Each side of a wafer polisher's wet chamber is shut by a pair of doors, one hinged left and one right, which hold back slurry spray of pH 2 to 11, open 125° by hand and give a view through a 320 × 556 × 5 mm pane fixed behind each. From the line where the pair meets, at mid-height of the 940 mm opening, the pull's centre is at 104 mm (upright snap-in body, 118 × 72 mm, 22 mm deep), the pane's at 335.5 mm, the hinge pins at 637 mm, 300 mm up and down and 9 mm behind the outer face, and the neighbouring cover at 654 mm; the door's edge swings past a fixed arm 40 mm wide at each hinge. The frame, 30 mm behind the outer face, carries a foam seal 8 mm thick (641 to 653 mm from the meeting line on the hinge side), a foam strip 3 mm thick on one door of each pair shuts the gap between the two, an 80 N magnet grips the lower free corner directly, and 100 doors are needed a year.

The magnet grips the door itself, which calls for steel: 1.5 mm DC01, laser-cut, folded to a pan, welded shut at the corners and powder coated.

The pan is 649 × 940 mm, which leaves 2 mm between the doors of a pair and 4 mm to the cover. Its flanges are 24 mm deep. They stiffen the thin sheet, and where they face the frame their edges press 2 mm into the foam, whose front lies 22 mm behind the face.

At each hinge the flange has a notch 42 mm wide, so that it swings past the 40 mm arm with 1 mm to spare on each side.

The view opening is 260 × 496 mm. The pane laps it by 30 mm all round, enough for a strip of sealing tape with fixing studs outside it. The pull's opening is 0.4 mm larger than its body.

Pull and window are centred on mid-height, and the notches lie equally far above and below. Turned end for end, one pan therefore serves left and right hinges.

As folded, the flanges end about 2 mm apart at each corner, and slurry that runs down inside the door would leak out there. The corners are therefore welded shut over the flanges' full depth ahead of coating, and ground to the round of the bends.

Each notch leaves a hole of 42 × 18.5 mm in front of the foam, which the arm needs to pass, and through which the door alone would let out spray. The cover's designer is therefore asked for a closed-cell EPDM foam pad, 62 mm high, 21 mm deep and 5 mm thick, glued to the cover's folded-in edge opposite each notch, from 2 to 23 mm behind the outer face. The 4 mm gap squeezes it, and its rear end presses 1 mm into the frame's foam. At 125° the open door's outer face pinches the pad's front edge against the cover, from 5 to about 1 mm. The pads must therefore be tried on one door first, and renewed once they no longer fill the gap.

As the door opens, its hinge-side edge also turns about the pin on a radius of 19.8 mm, and would crush the frame's foam there from 8 to 1.6 mm. The foam's designer is therefore asked to make it only 6 mm wide on that side, from 647 to 653 mm, so that the edge leaves it 3.9 mm. At the top and bottom of the door the edge must still cross the foam's level runs, and under the pin, 28.8 mm behind the face, it crushes about 12 mm of each to 1.2 mm. These two spots must be tried on the same door as the pads, and the foam renewed there once it no longer springs back to the shut door's edge.

CAD program (CadQuery, mm):

```python
"""Side door."""

import cadquery as cq

HEIGHT = 1900
DECK_Z = 960
SKIN = 1.5
PAN_DEPTH = 24
CORNER, SEAM, MEETING_GAP = 51, 4, 2
SIDE_MID_Y = 705  # where the side doors meet
SIDE_HALF = SIDE_MID_Y - CORNER - SEAM
SIDE_LEAF = SIDE_HALF - MEETING_GAP / 2
SIDE_WINDOW = (260, 496)
SIDE_WINDOW_X = 10
PULL_BODY = (118, 72)
PULL_FROM_SEAM = 104
CUT_PLAY = 0.4  # round snap-in hardware
PIVOT_DEPTH = 9
KNUCKLE_R = 5.5
HINGE_Y = 300
HINGE_ARM = 40
SIDES = (-1, 1)


def pan(wide, high):
    """A sheet with its face on z = 0 and four flanges folded back, its corners welded shut and ground to the round of the bends."""
    bottom = cq.Workplane("XY", origin=(0, 0, -PAN_DEPTH))
    outer = bottom.rect(wide, high).extrude(PAN_DEPTH).edges("|Z or >Z").fillet(2 * SKIN)
    inner = bottom.rect(wide - 2 * SKIN, high - 2 * SKIN).extrude(PAN_DEPTH - SKIN).edges("|Z or >Z").fillet(SKIN)
    return outer.cut(inner)


def door_leaf(wide, hinge_side=1):
    """A door about its middle: the pan, two notches for the hinges and the opening for the pull."""
    notches = (
        cq.Workplane("XY", origin=(0, 0, -PAN_DEPTH))
        .pushPoints([(hinge_side * wide / 2, side * HINGE_Y) for side in SIDES])
        .rect(4 * SKIN, HINGE_ARM + 2)
        .extrude(PAN_DEPTH + KNUCKLE_R - PIVOT_DEPTH)
    )
    pull = (
        cq.Workplane("XY")
        .center(hinge_side * (PULL_FROM_SEAM - (wide + MEETING_GAP) / 2), 0)
        .rect(PULL_BODY[1] + CUT_PLAY, PULL_BODY[0] + CUT_PLAY)
        .extrude(-SKIN)
    )
    return pan(wide, HEIGHT - DECK_Z).cut(notches).cut(pull)


window = (
    cq.Workplane("XY")
    .center(SIDE_WINDOW_X, 0)
    .rect(*SIDE_WINDOW)
    .extrude(-SKIN)
    .edges("|Z")
    .fillet(1)
)
door = door_leaf(SIDE_LEAF).cut(window)

result = door
```
